A robot's slewing column is stopped at the ends of its travel by a rocking steel lever, 25 mm thick, that presses on one of two rubber-like buffers. Two of these parts, one on each side of the lever, carry its M16 pivot bolt 130 mm above a steel floor plate. The buffers, 100 mm across, stand on the plate with their centres 130 mm to either side of the pivot and bulge when pressed. A striker passes 135 mm above the pivot. At a full-speed stop each part takes about 10 kN sideways, in the lever's plane, and 12 kN upward. 400 a year, indoors in dust.

The sideways force at the bolt bends the lug most at its foot, so it widens downward, from 50 mm at the top to 110 mm at the floor plate.

It is laser-cut from 15 mm S235 and welded down. At the foot, 10 kN x 130 mm gives 43 MPa, and the upward pull adds 7. The foot ends 55 mm from the pivot's line, 25 mm short of a resting buffer, which leaves room for the bulge. The top is 25 mm above the bolt's centre; the steel over the hole shears at about 24 MPa. The hole is 16.5 mm, a close fit for the M16 bolt, and is cut along with the outline. The top corners are rounded to 20 mm.

CAD program (CadQuery, mm):

```python
"""Fin lug. The origin is on the bolt's axis, at one face of the lug, and y points up; FIN_Z is the axis's height above the floor plate's underside."""

import cadquery as cq

FLOOR_T = 20
FIN_Z = 150
FIN_LUG_W = 110
FIN_LUG_T = 15
FIN_LUG_R = 25
FIN_HOLE = 16.5

w, foot = FIN_LUG_W / 2, FLOOR_T - FIN_Z
lug = (
    cq.Workplane("XY")
    .polyline([(-w, foot), (w, foot), (FIN_LUG_R, FIN_LUG_R), (-FIN_LUG_R, FIN_LUG_R)])
    .close()
    .extrude(FIN_LUG_T)
    .edges("|Z")
    .edges(">Y")
    .fillet(20)
    .faces(">Z")
    .workplane(origin=(0, 0, 0))
    .hole(FIN_HOLE)
)

result = lug
```
